This lever is the upper arm of a knee-shaped stay that holds up a parts washer's lid, 10,000 a year, and it turns on 5 mm pins at the knee and, 190 mm up, at the lid. Measured from the knee with the lid up, a fusible link with an M5 eye pulls on the lever 196 mm up and 28 mm in front, and the lower arm, 2.3 mm to the left, must stop when it slants 17 degrees to the rear: a tab on it crosses the lever's plane 24 to 42 mm along that arm, its face 9 mm behind the arm's centre line. The spring behind the link pulls 127 N with the lid shut, 4 mm left of the lever's plane, and turns the knee against the stop with 53 N x 21 mm = 1.1 N m; a bracket's foot lies 20 mm behind the lid pin.

The lever has three jobs: strut, anchor for the link, and stop. One stamping of 1.9 mm DC01 does all three.

The spring pulls 4 mm beside the arm, 127 N x 4 mm = 0.5 N m, which would bow a flat strip sideways. The 20 mm arm therefore has a 10 mm flange along its rear edge, turned away from the lower arm.

The ear for the link stands forward of the arm. At its root the pull makes 127 N x 19 mm = 2.4 N m, so a ramp widens the root to 38 mm and the bending stress stays near 5 N/mm².

Past the knee the lever goes on as a flat toe, 38 mm long. Its edge is cut at 17 degrees and meets the tab along its face, with 1.1 N m / 33 mm = 34 N. The flange ends 14 mm past the knee, before the tab.

The upper rear corner swings 18.5 mm from the lid pin and clears the bracket's foot. Zinc plating is thin enough to leave the 5.3 mm holes free on their pins.

CAD program (build123d, mm):

```python
"""Stay lever. It hangs from the lid; the fusible link is bolted to its ear, high over the tub. Its flat toe reaches past the knee.
Drawn about the knee as it stands with the lid up: x down along the lever, y to the rear, z to the right, away from the lower arm."""

from build123d import *

THICK = 1.9
BEND_R = 2
RELIEF = 1.5
CORNER_R = 3
EYE_R = 8
PIN_HOLE = 5.3
LEVER_L = 190
ARM_EDGE = 9
KNEE_BEND = 17
LEVER_FLANGE, EAR, EAR_RAMP = 10, (6, 28), 20  # the link's pin, past the lid's pin and ahead of it
TOE_FROM = 14
STOP_FROM = 24
STOP_TO = 42
LEVER_LINE = [(-EAR[1] - ARM_EDGE, THICK / 2), (ARM_EDGE + THICK / 2, THICK / 2), (ARM_EDGE + THICK / 2, LEVER_FLANGE)]
STOP_ROOT = ARM_EDGE - BEND_R - RELIEF


def bent(line, t, plane, start, end):
    """A length of bent sheet whose mid-line lies in the plane."""
    with BuildPart() as sheet:
        with BuildSketch(plane.offset(start)):
            with BuildLine():
                FilletPolyline(*line, radius=BEND_R + t / 2)
            trace(line_width=t)
        extrude(amount=end - start, dir=plane.z_dir)
    return sheet.part


def angle(line, start, end, base_r, flange_r):
    """A stamped piece of one bend along x, with rounded corners."""
    with BuildPart() as piece:
        add(bent(line, THICK, Plane.YZ, start, end))
        fillet(piece.edges().filter_by(Axis.Z).group_by(Axis.Y)[0], base_r)
        fillet(piece.edges().filter_by(Axis.Y).group_by(Axis.Z)[-1], flange_r)
    return piece.part


def plate(outline, height):
    """A flat piece from (x, y, radius) corners."""
    with BuildPart() as piece:
        with BuildSketch() as sketch:
            Polygon(*[(x, y) for x, y, r in outline], align=None)
            for x, y, r in outline:
                if r:
                    fillet(sketch.vertices().sort_by_distance((x, y, 0))[0], r)
        extrude(amount=height, dir=(0, 0, 1))
    return piece.part


def punch(places, d, reach=2 * THICK):
    """Round holes through one wall of the piece that is being built."""
    with Locations(*places):
        Cylinder(d / 2, 2 * reach, mode=Mode.SUBTRACT)


EAR_EYE = (-LEVER_L - EAR[0], -EAR[1])


def on_crank(along, across=0):
    return tuple(Vector(along, across).rotate(Axis.Z, KNEE_BEND))[:2]


def lever_outline(back, back_r=0):
    top, ear, front = EAR_EYE[0] - ARM_EDGE, EAR_EYE[0] + ARM_EDGE, EAR_EYE[1] - ARM_EDGE
    near, far = on_crank(STOP_FROM, ARM_EDGE), on_crank(STOP_TO, ARM_EDGE)
    toe = [(far[0], -ARM_EDGE, EYE_R), (*far, CORNER_R), (*near, CORNER_R), (near[0], STOP_ROOT, CORNER_R), (TOE_FROM, STOP_ROOT, RELIEF)]
    return [(top, front, EYE_R), (ear, front, EYE_R), (ear + EAR_RAMP, -ARM_EDGE, EYE_R), *toe, (TOE_FROM, back, back_r), (top, back, back_r)]


with BuildPart() as lever:
    add(angle(LEVER_LINE, EAR_EYE[0] - ARM_EDGE, TOE_FROM, CORNER_R, CORNER_R))
    with Locations((TOE_FROM, -ARM_EDGE)):
        Box(STOP_TO, STOP_TO, THICK, align=Align.MIN)
    add(plate(lever_outline(2 * ARM_EDGE), LEVER_FLANGE), mode=Mode.INTERSECT)
    punch([(0, 0), (-LEVER_L, 0), EAR_EYE], PIN_HOLE)

result = lever.part
```
